- What it does: seals the open ends of coolant channels in a motor housing's rear face, under a flat metal shield.
- Datum: shaft axis; angles seen from the shield's side, from the horizontal on the right, over the top.
- Channels and the grooves that join them: between radii 64.8 and 67.8 mm.
- Two feed holes of 5 mm must stay open, at radius 67.3 mm, 129.5° and 138.5°.
- Shield's spigot, inside the gasket: 124.94 mm across. The housing's bore opens to 126.3 mm at the gasket's seat.
- Metal stops, 8.4 mm wide with round inner ends, stand at eight M6 screws on a 138 mm circle, 30° and 60° in each quarter, and run outward.
- With the shield down on its stops, the gap is 0.8 mm.
- Housing's round wall: 140 mm across, wider near the feeds.
- Water and glycol at 65 °C, 2 bar, proved at 6 bar.
- 1,500 a year, plus spares.

The stops fix the gap at 0.8 mm, so the sheet's thickness sets the squeeze: 1 mm gives 20%. EPDM stands hot water and glycol. The shape is flat, so a steel-rule die cuts it in one stroke.

The outside is 139.4 mm, which leaves 1.9 mm of rubber beyond the channels and stays inside the round wall. The bore of 125.3 mm slips over the spigot, which centres the gasket and leaves 2.15 mm of rubber inside the channels, 1.65 mm of it on the housing's face.

The feed holes reach to 69.8 mm, past that outside edge. Each therefore gets a lobe of 9.4 mm, with 2.2 mm of rubber round the hole. Eight open notches, 9 mm wide, clear the stops by 0.3 mm a side, so no rubber is caught between the metal faces. The lobes show where the feeds lie, but not which face goes to the shield. Turned over, the gasket still fits the spigot and the stops, but its holes stand 2° (2.35 mm) off and it covers more than half of each feed. The face toward the housing (z = 0 in the program) therefore has the word HOUSING, printed at 90° in 3 mm letters, clear of the channels; it is in sight as the gasket goes onto the spigot. The sheet is printed first and cut with the words up, and the die is laid out for that face.

The part in FreeCAD (millimetres):

```python
"""Rear jacket gasket."""

import math
import FreeCAD as App
import Part
from FreeCAD import Vector

BOLT_CIRCLE = 138
BOLT_ANGLES = [quarter + a for quarter in (0, 90, 180, 270) for a in (30, 60)]
RIB_W = 14
REAR_BORE = 125
FEED_AT, FEED_D, FEED_ANGLES = 67.3, 5, (129.5, 138.5)  # the widened rear mouths of the first two channels
JACKET_GASKET_T = 1
JACKET_GASKET_D, JACKET_LOBE_D, JACKET_PLAY = 139.4, 9.4, 0.3
STOP_W = 8.4


def polar(r, angle):
    return Vector(r * math.cos(math.radians(angle)), r * math.sin(math.radians(angle)), 0)


FEEDS = [polar(FEED_AT, a) for a in FEED_ANGLES]


def stops(width, height):
    """Round each bolt, and on outward into its rib."""
    r = width / 2
    inner = BOLT_CIRCLE / 2
    outer = inner + RIB_W
    a, b = Vector(inner, r, 0), Vector(outer, r, 0)
    c, d = Vector(outer, -r, 0), Vector(inner, -r, 0)
    outline = Part.Wire([
        Part.LineSegment(a, b).toShape(),
        Part.LineSegment(b, c).toShape(),
        Part.LineSegment(c, d).toShape(),
        Part.Arc(d, Vector(inner - r, 0, 0), a).toShape(),
    ])
    stop = Part.Face(outline).extrude(Vector(0, 0, height))
    return [stop.rotated(Vector(0, 0, 0), Vector(0, 0, 1), angle) for angle in BOLT_ANGLES]


bore = REAR_BORE
feeds = FEEDS

# the face at z = 0 goes to the housing, and has HOUSING printed on it at 90 degrees
gasket = Part.makeCylinder(JACKET_GASKET_D / 2, JACKET_GASKET_T)
# turned so that the cylinder's seam falls in a stop
gasket = gasket.rotated(Vector(0, 0, 0), Vector(0, 0, 1), BOLT_ANGLES[0])
gasket = gasket.multiFuse([Part.makeCylinder(JACKET_LOBE_D / 2, JACKET_GASKET_T, feed) for feed in feeds])
gasket = gasket.removeSplitter()

cuts = [Part.makeCylinder(FEED_D / 2, JACKET_GASKET_T, feed) for feed in feeds]
cuts += stops(STOP_W + 2 * JACKET_PLAY, JACKET_GASKET_T)
cuts.append(Part.makeCylinder((bore + JACKET_PLAY) / 2, JACKET_GASKET_T))
gasket = gasket.cut(cuts).removeSplitter()

result = gasket
Part.show(result)
```
